A pair of these side pieces ties a lift arm's beam to its pivot and takes the jack.
- Datum: the pivot. The arm runs along −x, z is up.
- Beam: steel box, 60 high × 50 wide, centred on z = −12, starting at x = −72. One piece lies on each side.
- Pivot hub: 38 mm steel ring.
- Jack pin: 16 mm, at (−286, −60). The jack's eye is 49 mm wide and 32 mm in diameter, and sits between the pair.
- A fixed 24 mm spacer stands 44 mm above the pivot while the arm swings 81°.
- Fixed bush flanges begin 7.5 mm outside the beam's sides.
- The jack pushes up to 3.2 kN, shared by the pair.
- 500 a year.

Beam, hub and jack pin lie in one plane at the beam's side, so a flat plate joins all three. It is 6 mm S235, laser-cut and welded. That leaves 1.5 mm to the bush flanges.

Round the pivot the plate has a 27 mm radius. The fixed spacer comes within 44 − 12 = 32 mm, so 5 mm stays free over the whole swing. The 38.2 mm hole centres the hub.

The plate runs to x = −400 and overlaps the beam by 328 mm. Its upper edge lies 10 mm inside the beam's height, which gives the fillet weld a flat seat. The lower edge hangs below the beam from x = −380 to −83. There the weld fills the groove between the beam's lower corner and the plate's inner face. It must end flush with the beam's underside, because the jack's eye turns only 60 − 16 − 42 = 2 mm below it. The plate deepens here for the jack pin and leaves about 15 mm of metal under the hole. Each plate takes 1.6 kN there: 1,600 / (16 × 6) = 17 N/mm².

The part in CadQuery (millimetres):

```python
"""Head cheek."""

import cadquery as cq

BEAM_H = 60
BEAM_Z = -12
CHEEK_T, CHEEK_R = 6, 27
HUB_D = 38
JACK_EYE = cq.Vector(-286, 0, -60)
JACK_PIN = 16

top, low = BEAM_Z + BEAM_H / 2 - 10, BEAM_Z - BEAM_H / 2 + 10

plate = (
    cq.Workplane("XZ")
    .polyline([(0, top), (-400, top), (-400, low), (JACK_EYE.x - 6, JACK_EYE.z - 25), (0, -CHEEK_R + 2)])
    .close()
    .extrude(CHEEK_T / 2, both=True)
)
plate = plate.edges("|Y and <X").fillet(6)
plate = plate.edges("|Y and <Z").fillet(30)

result = (
    plate.union(cq.Workplane("XZ").circle(CHEEK_R).extrude(CHEEK_T / 2, both=True))
    .cut(cq.Workplane("XZ").circle(HUB_D / 2 + 0.1).extrude(CHEEK_T, both=True))
    .cut(
        cq.Workplane("XZ")
        .center(JACK_EYE.x, JACK_EYE.z)
        .circle((JACK_PIN + 0.2) / 2)
        .extrude(CHEEK_T, both=True)
    )
)
```
